A prosthetic finger has to come off the palm whole, so its knuckle needs a root of its own. Two fingers a hand use the same root: 40 a year. Datum: middle of the knuckle, x along the hinge, y to the back, z toward the tip.

The finger's tongue is 5 mm wide with a radius of 3.6 mm, and runs on a 2 mm pin between parts of the root. The finger bends 90° forward; at straight its back butts at z = 0, between y = 11 and 14. The palm has a pocket 11.3 mm wide, from y = -3.35 to 14.15 and 12.1 mm deep, and a 2.4 mm hole from the back of the hand at z = -8.7.

A 0.8 mm line leaves the tongue's underside at z = -4, toward the back, and is held here behind a 3.5 mm washer with 200 N, the pull that beds its knots. Two strands of 2 mm latex pass at x = ±3.5, y = 4.6. The worst push on the finger puts 190 N on the pin and on the stop.

The block is a tenon, 11 x 17.2 mm and 12 mm deep, with 0.15 mm of play at each side of the pocket. Two eyes of 3.6 mm radius stand on it and hold the pin in a 2.1 mm glued bore. Together they give 28 mm² beside the hole, so 190 N is 7 MPa. PETG gives a little at such a hole before it breaks.

Its flat top is the finger's stop, out to 14 mm behind the pin. In front it falls away at 46°, to let the finger bend.

The washer's seat is 7.5 mm behind the hinge, in a pocket open to the back, with a 1.2 mm throat for the line; 200 N on 8.3 mm² is 24 MPa. Below it a 1.9 mm pilot takes one tapping screw through the palm's hole, with 1.9 mm of plastic between the two.

Filament-printed solid on its back, it has layers that run up through the eyes and not across them.

CAD program (CadQuery, mm):

```python
"""Finger block."""

import math
import cadquery as cq

GLUE_D = 2.1
GLUE_LINE = 0.1
LEAD_IN = 0.3
SMALL_PILOT = 1.9
FINGER_W, DIGIT_BACK = (13.4, 13, 12.4), 6  # widths; hinge edge to the flat back
FINGER_BEVEL = 46
THROAT_D = 1.2
TONGUE_X = 2.5
HINGE_SKIN = 1.2
HINGE_PLAY = 0.25
FINGER_EYE_R = 3.6  # eyes and tongue round the root of each notch, which stays sharp only at the sides
FINGER_STOPS = (14, 11.5, DIGIT_BACK)  # hinge edge to the back, at each joint
BLOCK_FRONT, BLOCK_L, BLOCK_SCREW = -3.2, 12, (2.2, -8.7)  # a digit's lowest eyes stand on a block, screwed into the palm from behind
CORD_D = 2
CORD_BORE = 2.2
CORD_X = 3.5
LINE_D = 0.8
LINE_R = FINGER_EYE_R + LINE_D / 2  # its radius on a finger's plain tongue
LINE_WASHER = (1.3, 3.5, 0.3)
FINGER_SEAT = 7.5


def tan(degrees):
    return math.tan(math.radians(degrees))


def across(d, x0, x1):
    """A round bar along x through the hinge."""
    return cq.Workplane("YZ", origin=(x0, 0, 0)).circle(d / 2).extrude(x1 - x0)


def bore(mouth_y, z, d, depth, lead_in=LEAD_IN):
    """The room of a hole with a chamfered mouth, from the back toward the front."""
    r = d / 2
    rim = [(0, mouth_y), (r + lead_in, mouth_y), (r, mouth_y - lead_in), (r, mouth_y - depth), (0, mouth_y - depth)]
    return cq.Workplane("XY", origin=(0, 0, z)).polyline(rim).close().revolve(360, (0, 0, 0), (0, 1, 0))


hinge_x = FINGER_W[0] / 2 - HINGE_SKIN  # half the width over the eyes
inner = TONGUE_X + HINGE_PLAY
back, y = FINGER_STOPS[0], FINGER_EYE_R + CORD_D / 2

tenon = (
    cq.Workplane("YZ")
    .polyline([(0, 0), (BLOCK_FRONT, BLOCK_FRONT * tan(FINGER_BEVEL)), (BLOCK_FRONT, -BLOCK_L), (back, -BLOCK_L), (back, 0)])
    .close()
    .extrude(hinge_x, both=True)
    .faces("<Z").edges().chamfer(LEAD_IN)
)

cords = cq.Workplane("XY").pushPoints([(-CORD_X, y), (CORD_X, y)]).circle(CORD_BORE / 2).extrude(-BLOCK_L)
tongue_room = across(2 * (LINE_R + HINGE_PLAY) + LINE_D, -inner, inner)

# The washer's pocket, and the throat before it
seat = cq.Workplane("XZ", origin=(0, FINGER_SEAT, -LINE_R))
pocket = seat.circle(LINE_WASHER[1] / 2 + GLUE_LINE).extrude(-back)
throat = seat.circle(THROAT_D / 2).extrude(FINGER_SEAT)

tenon = tenon.cut(cords).cut(tongue_room).cut(pocket).cut(throat)

# The two eyes of the hinge, and their pin
eye = across(2 * FINGER_EYE_R, inner, hinge_x)
tenon = tenon.union(eye).union(eye.mirror("YZ"))
tenon = tenon.cut(across(GLUE_D, -hinge_x, hinge_x))

tenon = tenon.cut(bore(back, BLOCK_SCREW[1], SMALL_PILOT, DIGIT_BACK - BLOCK_FRONT))

result = tenon
```
